- A frame round a vacuum chamber, just behind its open mouth. It keeps the mouth square under vacuum and ties the chamber to the cabinet's front.
- The chamber is folded from stainless sheet, 311 mm square outside with 6 mm corners. The frame's front face lies 26.2 mm behind the chamber's lip.
- It supports the wall from the lip to halfway to the next stiffener, 85 mm: 0.101 × 85 = 8.6 N/mm inward on every side, at up to 200 °C.
- An insulating board lies on the front face. Eleven M4 screws come through it, all on a 343 mm square round the chamber's axis: three above, at 0 and 125 mm to each side; three on either flank, at 0 and 120 mm up and down; two below, 114 mm to each side.
- The middle of the chamber's floor and roof gives a little before welding; the corners are stiff.
- 400 a year.

Vacuum bends the sides of this frame inward, most of all near its corners. I cut it from 6 mm stainless steel 304, which welds to the chamber and grows with it. The sides are 27 mm wide. Taken alone, without the chamber wall's help, they see about (8.6 × 340² / 12) / (6 × 27.2² / 6) = 110 MPa in bending.

The outside is 367 mm square, so the screws have 12 mm of metal outside their centres and 15 mm inside. The thickness gives each M4 thread 6 mm of depth, one and a half diameters. The frame is laser-cut, and the threads are drilled and tapped in a jig.

A folded box is never exactly square, so the opening is 0.8 mm clear all round and slips over it. That much play would leave the screws off centre. Two lands, each 60 mm long, therefore close the gap to 0.1 mm at the middle of floor and roof, where the sheet can give. They centre the frame up and down only. Sideways it still has its 0.8 mm, so equal shims between the chamber and both flanks must centre it until it is tacked.

CAD program (OpenSCAD, mm):

```openscad
// Mouth flange. Two lands centre it up and down, on the middle of floor and roof, where the open box gives.
// Its front face is at z = 0, 26.2 behind the chamber's lip; the chamber's axis is x = y = 0, and its top is toward +y.

$fn = 96;

BORE = 305;
WALL = 3;
BOX = BORE + 2 * WALL;
PLATE = 6;
WELD_GAP = 0.2;
FRAME_GAP = 0.8;
FLANGE_W = 28;
MOUTH = 171.5;
FRONT_SCREWS = concat(
    [for (y = [-125, 0, 125]) [y, MOUTH]],
    [for (s = [-1, 1], z = [-120, 0, 120]) [s * MOUTH, z]]
);
APRON_SCREWS = [for (y = [-114, 114]) [y, -MOUTH]];

// Round holes at the points.
module pierce(points, d) {
    for (p = points)
        translate(p) circle(d = d);
}

// The chamber's outline, grown by out.
module round_chamber(out, radius) {
    r = is_undef(radius) ? 2 * WALL + out : radius;
    offset(r = r)
        square(BOX + 2 * out - 2 * r, center = true);
}

// A frame round the chamber's mouth
module make_frame(t, hole) {
    translate([0, 0, -t])
        linear_extrude(height = t)
            difference() {
                round_chamber(FLANGE_W, 12);
                round_chamber(FRAME_GAP);
                pierce(concat(FRONT_SCREWS, APRON_SCREWS), hole);
            }
}

union() {
    make_frame(PLATE, 4);
    for (s = [-1, 1])
        translate([0, s * (BOX + WELD_GAP + FRAME_GAP) / 2, -PLATE / 2])
            cube([60, FRAME_GAP, PLATE], center = true);
}
```
